- A removable closure for the middle of a pallet vehicle's deck, above the inner end of the battery and the cable runs.
- Measured from the vehicle's centre: two level frame tubes run across it, covering 189.6 to 240.4 mm on either side.
- Neighbouring deck plates end at 219 mm along the vehicle and 500 mm across it, and lie on the same tubes.
- M5 threads in the tubes: 206 mm either side, at 0 and ±440 mm across.
- Rollers turn 47 mm above the tubes' tops. Nine of them lie across this closure, and are lifted out before it.
- It keeps dirt and dropped screws out, and carries nothing else. Dry indoor use, 50 a year.

Nothing rests on this lid, so it only has to lie flat, stay put and come off easily once the rollers above it are out. A plain sheet of 1.9 mm DC01 does that, laser cut with no folds.

At 436 x 998 mm it leaves 1 mm to the plates on all four sides. It laps 28 mm onto each tube, which supports both long edges and gives the screws room.

Six 5.5 mm holes take M5 screws, three along each tube. With button heads there is ample clearance to the rollers. The corners have a 2 mm radius. The sheet is powder coated all over, as it has no threads or fits to mask.

Left square, its laser-cut edges can cut the hands that lift it, and the sheet is too large to tumble. Before it is coated, its outline is therefore broken by 0.3 mm on both sides with a flap disc. The screw holes stay square.

The model, in build123d:

```python
"""Battery lid."""

from build123d import *

SKIN = 1.9
CLEAR = {3: 3.4, 4: 4.5, 5: 5.5, 6: 6.6, 8: 9, 10: 11}
LID_X = 218
LID_Y = 499
LID_SCREW_X = 206
LID_SCREW_YS = (-440, 0, 440)
EDGE_BREAK = 0.3  # with a flap disc, before coating
SUB = Mode.SUBTRACT


def circles(d, points, plane=Plane.XY):
    with BuildSketch(plane) as sketch:
        with Locations(*points):
            Circle(d / 2)
    return sketch.sketch


def window(size, at=(0, 0), r=0, plane=Plane.XY):
    with BuildSketch(plane) as sketch:
        with Locations(at):
            RectangleRounded(*size, r) if r else Rectangle(*size)
    return sketch.sketch


with BuildPart() as lid:
    extrude(window((2 * LID_X, 2 * LID_Y), r=2), SKIN)
    levels = lid.edges().group_by(Axis.Z)
    chamfer(levels[0] + levels[-1], EDGE_BREAK)  # the outline, on both sides
    extrude(circles(CLEAR[5], [(s * LID_SCREW_X, y) for s in (-1, 1) for y in LID_SCREW_YS]), SKIN, mode=SUB)

result = lid.part
```
